The user sets a pump's vacuum by turning this piece between finger and thumb, nearly ten turns from end to end. It sits on the valve's brass spindle and must never slip or come off.

Heights are from the top of the fixed sleeve below it:
- The spindle's shank is 12 mm across, with a knurl. Its end stands at 13.5 mm when screwed fully in and at 28 mm when fully out.
- Fully in, your piece must touch the sleeve and so stop the travel.
- The sleeve's top is flat out to 49 mm across. It has air windows in a ring from 29 to 42 mm, which should be covered in that position and free when the piece rises. A 19 mm hole surrounds the shank.

A strong hand gives 1 N m. Indoor air, 5 to 40 °C, some dust. Quantity: 3,000 a year.

The sleeve decides the diameter. A rim from 43 to 48 mm lands on its flat top, just outside the air windows, and covers them when the valve is screwed in. It also makes a good finger grip: 1 N m needs about 42 N at the edge.

The cap is an injection-moulded cup in glass-filled nylon, 18.5 mm high, with a 2.5 mm side wall. A hub in the middle takes the shank over 13.5 mm. Its bore tapers from 12.14 mm at the mouth to 11.86 mm at the end, so it starts by hand and then presses onto the knurl. The bore is 15 mm deep, which leaves 1.5 mm beyond the shank, so the cap can be pressed to the right height.

The hub is about 17 mm across and stands over the sleeve's 19 mm hole. Only the rim can touch. The top edge is bevelled, and the centre lies 0.5 mm lower.

The part in CadQuery (millimetres):

```python
"""Valve cap."""

import cadquery as cq

SHANK_D = 12
KNOB_WALL = 2.5
VALVE_CAP_D = 48
VALVE_CAP_H = 18.5

r, h = VALVE_CAP_D / 2, VALVE_CAP_H

# A half section (radius, z), revolved about Z.
cap = (
    cq.Workplane("XZ")
    .polyline([
        (0, h - 0.5), (r - 5, h - 0.5), (r - 4.5, h), (r - 2.5, h), (r - 0.4, h - 2.1), (r, 0),
        (r - KNOB_WALL, 0), (r - KNOB_WALL - 0.4, h - 3.5),
        (SHANK_D / 2 + 2.6, h - 3.5), (SHANK_D / 2 + 2.3, 0),
        (SHANK_D / 2 + 0.07, 0), (SHANK_D / 2 - 0.07, h - 3.5), (0, h - 3.5),
    ])
    .close()
    .revolve(360, (0, 0, 0), (0, 1, 0))
)

# Rounds the inside corners at height h - 3.5.
cap = cap.edges("%CIRCLE").filter(lambda e: abs(e.Center().z - (h - 3.5)) < 0.01).fillet(0.5)

result = cap
```
